A driverless carrier has a steel chassis plate 8 mm thick. At its rear end something must hold the two sheet covers that close the base. Heights are from the plate's top face, widths from the centreline.

- The rear cover band's inner face lies 8 mm behind the plate's rear edge. It is held at 197 mm to each side, 20 mm up, by M5 screws.
- The band is flat for 220 mm to each side, then curves away.
- The top cover's underside lies 52.5 mm up. It is held at 60 mm to each side, 4 mm behind the plate's edge, by M5 screws from above.
- Someone may lean on the covers with 200 N.
- Dry indoor use; covers come off for service.
- 80 a year.

Four separate lugs would hold the covers, but each would need setting before welding. One upright strip places all four screws at once and stiffens the end of the plate. It is laser cut from 8 mm S235, which fills the space between plate and band. At 430 mm long it stays on the band's flat part.

It is 60.5 mm high and reaches down to the plate's underside, so the whole 8 mm edge backs the weld. A 200 N push at the top bends a 100 mm length with 200 x 52.5 / (100 x 8² / 6) = 10 MPa.

The band's M5 threads go right through. The top cover's are tapped 10 mm deep into the upper edge. They leave only 1.5 mm of steel on each side, so they must be drilled on the middle of the edge.

The model, in CadQuery:

```python
"""Rear rib. Heights count from the floor: the chassis plate's top face is at z = 130. y = 0 is the middle of the rib's thickness, 4 behind the plate's edge, and +y points to the rear."""

from math import radians, tan
import cadquery as cq

PITCH = {3: 0.5, 4: 0.7, 5: 0.8, 6: 1.0, 8: 1.25}
TAP_DRILL = {3: 2.5, 4: 3.3, 5: 4.2, 6: 5.0, 8: 6.8}
DRILL_POINT = 118
SKIN = 1.5
BASE_TOP = 184
BAND_TOP = BASE_TOP - SKIN
END_SCREW_X, END_SCREW_Z = 197, 150
PLATE = 8
FRAME_LOW = 122
END_RIB_HALF = 215
COVER_SCREW_X = 60
SIDES = (1, -1)


def mirrored(spots):
    return [(s * x, z) for s in SIDES for x, z in spots]


def blind_threads(body, seats, size, depth):
    """Tapped holes in the body, down from their seats: the thread, and under it three pitches of tap drill with its point."""
    core, bottom = TAP_DRILL[size] / 2, -depth - 3 * PITCH[size]
    profile = [(0, 0), (size / 2, 0), (size / 2, -depth), (core, -depth), (core, bottom), (0, bottom - core / tan(radians(DRILL_POINT / 2)))]
    tool = cq.Workplane("XZ").polyline(profile).close().revolve(360, (0, 0, 0), (0, 1, 0))
    for seat in seats:
        body = body.cut(tool.translate(seat))
    return body


rib = (
    cq.Workplane("XY", origin=(0, 0, FRAME_LOW))
    .box(2 * END_RIB_HALF, PLATE, BAND_TOP - FRAME_LOW, centered=(True, True, False))
    .copyWorkplane(cq.Workplane("XZ", origin=(0, -PLATE / 2, 0)))
    .pushPoints(mirrored([(END_SCREW_X, END_SCREW_Z)]))
    .hole(5)
)
rib = blind_threads(rib, [(x, y, BAND_TOP) for x, y in mirrored([(COVER_SCREW_X, 0)])], 5, 10)

result = rib
```
